Design the clockwise propeller, seen from above, of a four-rotor indoor toy; it should lift 18 g at 26,000 rpm on 0.9 mN m, and the buyer must be able to change it by hand. It sits on a plain 1.0 mm motor shaft that stands 5 mm above the motor's top face, where a bearing boss 2.5 mm across rises 0.5 mm, and the shaft passes a 5.6 mm opening whose rim is 1.2 mm above that face. The body under the disc rises to 5.5 mm above the same face, the near side of a fixed rod crosses 31 mm from the shaft's axis, and 200,000 are needed a year.

A wide disc needs less power for the same lift, so I go to 54 mm, which passes the rod with 4 mm to spare. PP is light and bends in a crash instead of breaking, and moulding gives the twisted blades in a two-plate tool.

The chord peaks at 7.2 mm at a radius of 12 mm, and the blade angle falls from 27° at the root to 11° at the tip. At 26,000 rpm each blade pulls with about 10 N; on 2.7 mm² at the hub that is under 4 MPa.

The hub is 4.6 mm across and carries the blades 9.1 mm above the motor, clear of the body. Its blind 0.95 mm bore is a press fit, held to ±0.03 mm so that the widest still grips a 1.0 mm shaft. The shaft's tip bottoms in it and keeps the hub 0.5 mm off the bearing boss.

The part in CadQuery (millimetres):

```python
"""Propeller CW.

The origin is on the shaft's axis, in the blades' middle plane, with z up; the motor's top face lies at z = -9.1.
TUBE_Z, MOTOR_Z and PROP_Z count from a level 10.7 below that face.
"""

import math
import cadquery as cq

WALL = 1.0
DRAFT = 1.5
TUBE_Z = 11.9
SHAFT_D = 1.0
SHAFT_OUT = 5
MOTOR_PLAY = 0.2  # between the motor's top face and the wall with the shaft's 5.6 mm opening
MOTOR_Z = TUBE_Z - WALL - MOTOR_PLAY
PROP_D, PROP_Z = 54, 19.8
HUB_D, HUB_BELOW, HUB_ABOVE = 4.6, 8.1, 3.5
PROP_SEAT = MOTOR_Z + SHAFT_OUT - PROP_Z  # the shaft's tip bottoms here and keeps the hub off the motor
PROP_BORE = SHAFT_D - 0.05  # a plain press fit
BLADE = [(1.2, 3.2, 27), (4, 4.8, 24), (8, 6.4, 20), (12, 7.2, 17), (17, 6.8, 14), (22, 5.2, 12), (25.5, 3.2, 11), (PROP_D / 2, 1.1, 11)]
BLADE_EDGE, BLADE_CAMBER = 0.55, 0.06


def lean(height, angle=DRAFT):
    return height * math.tan(math.radians(angle))


def blade_plane(radius, angle, hand):
    """Across a blade that points along x: u runs along the chord, and the leading edge is the higher one."""
    a = math.radians(angle) * {"CCW": 1, "CW": -1}[hand]
    return cq.Plane(origin=(radius, 0, 0), xDir=(0, math.cos(a), math.sin(a)), normal=(1, 0, 0))


hand = "CW"

sections = []
for radius, chord, angle in BLADE:
    half, edge, crown = chord / 2, BLADE_EDGE / 2, BLADE_EDGE / 2 + BLADE_CAMBER * chord
    section = (
        cq.Workplane(blade_plane(radius, angle, hand))
        .polyline([(half - 0.15, edge), (half, 0), (half - 0.15, -edge), (0.15 - half, -edge), (-half, 0), (0.15 - half, edge)])
        .threePointArc((0, crown), (half - 0.15, edge))
        .close()
    )
    sections.append(section.val())
blade = cq.Workplane(obj=cq.Solid.makeLoft(sections))

r, bore = HUB_D / 2, PROP_BORE / 2
dome = r * math.sqrt(0.5)
prop = (
    cq.Workplane("XZ")
    .moveTo(r, HUB_ABOVE - r)
    .lineTo(r, r - HUB_ABOVE)
    .lineTo(r - lean(HUB_BELOW, 0.7), -HUB_BELOW)
    .lineTo(bore + 0.3, -HUB_BELOW)
    .lineTo(bore, 0.4 - HUB_BELOW)
    .lineTo(bore, PROP_SEAT)
    .lineTo(0, PROP_SEAT)
    .lineTo(0, HUB_ABOVE)
    .threePointArc((dome, HUB_ABOVE - r + dome), (r, HUB_ABOVE - r))
    .close()
    .revolve(360, (0, 0, 0), (0, 1, 0))
    .union(blade)
    .union(blade.rotate((0, 0, 0), (0, 0, 1), 180))
)

result = prop
```
